- Holds a magnetic sensor over the guide tape of a floor robot.
- Datum: the sensor's threaded face, and the underside of the robot's floor plate, 24 mm above the floor.
- Sensor: 92 wide, 18 deep, 34 high, 110 g. Two M4 threads in that face, 50 apart, 23 above the plate's underside.
- Its lead leaves the middle of the same face, 24 above the underside, through a gland 8 across and 6 long. The lead has a plug on its end.
- The plate offers two M5 threads from below, 50 apart, 18 in front of the sensor's face.
- Sensor and bracket leave downward together through a window 96 wide that starts 7 in front of the face.
- The sensor's underside sits 20 above the floor, settable by 3 each way.
- Wet floors, light shocks from floor strips.
- 600 a year.

An angle does this: a foot under the plate and an upright web against the sensor. The load is about 1 N, so handling and stiffness set the sheet, not strength. I choose 3 mm aluminium 5052-H32, which bends well at a 3 mm inner radius, resists wet floors and doesn't draw the tape's magnetic field aside as steel would.

The piece is 70 mm wide, with a 26 mm foot and a 37 mm web. The foot has two 5.5 mm holes. The web has two upright slots, 12 x 4.5 mm, which let an M4 screw move 4 mm up or down and so cover the height setting.

Between the slots, a notch 20 mm wide is open at the top. The lead drops in from above, so its plug never has to pass through a hole. The web and its screw heads stay within the 7 mm in front of the sensor, so the set comes out downward in one piece.

The part in OpenSCAD (millimetres):

```openscad
// Tape sensor bracket. x = 0 is the sensor's threaded face, with the foot toward -x;
// z = 0 is the foot's underside, 3 below the underside of the floor plate.

$fn = 96;

HEM_Z = 30;
PLATE_T = 6;
BASE_Z = HEM_Z - PLATE_T;
BRACKET_T = 3;
BEND_R = 3;
TAPE_SENSOR = [92, 18, 34];
TAPE_SCREW_PITCH = 50;
TAPE_FOOT_SCREW = 18;
TAPE_NOTCH_W = 20;
TAPE_NOTCH_Z = 38;
// clearance holes of ISO 273
CLEAR_M4 = 4.5;
CLEAR_M5 = 5.5;

TAPE_SCREW_Z = 47;
TAPE_BRACKET_Z = BASE_Z - BRACKET_T;
BRACKET_H = 37;
eps = 0.01;

// Cuts a hole through a wall at each place, depth to both sides.
module bore(places, diameter, depth) {
    for (p = places)
        translate(p) cylinder(d = diameter, h = 2 * depth, center = true);
}

module bent_section() {
    foot_end = -TAPE_FOOT_SCREW - 8;
    outer_r = BEND_R + BRACKET_T;
    step = 90 / 24;
    polygon(concat(
        [[foot_end, 0]],
        [for (i = [0:24]) let (a = -90 + i * step)
            [-outer_r + outer_r * cos(a), outer_r + outer_r * sin(a)]],
        [[0, BRACKET_H], [-BRACKET_T, BRACKET_H]],
        [for (i = [0:24]) let (a = -i * step)
            [-outer_r + BEND_R * cos(a), outer_r + BEND_R * sin(a)]],
        [[foot_end, BRACKET_T]]
    ));
}

module upright_slot(length, width) {
    hull()
        for (s = [1, -1])
            translate([0, s * (length - width) / 2]) circle(d = width);
}

module rounded_rectangle(size, r) {
    offset(r = r) offset(delta = -r) square(size, center = true);
}

difference() {
    rotate([90, 0, 0])
        linear_extrude(TAPE_SCREW_PITCH + 20, center = true)
            bent_section();

    bore([for (s = [1, -1]) [-TAPE_FOOT_SCREW, s * TAPE_SCREW_PITCH / 2, 0]],
         CLEAR_M5, 2 * BRACKET_T);

    translate([-BRACKET_T - eps, 0, 0])
        rotate([90, 0, 90])
            linear_extrude(BRACKET_T + 2 * eps) {
                for (s = [1, -1])
                    translate([s * TAPE_SCREW_PITCH / 2, TAPE_SCREW_Z - TAPE_BRACKET_Z])
                        upright_slot(12, CLEAR_M4);
                translate([0, TAPE_NOTCH_Z - TAPE_BRACKET_Z + TAPE_SENSOR[2] / 2])
                    rounded_rectangle([TAPE_NOTCH_W, TAPE_SENSOR[2]], 4);
            }
}
```
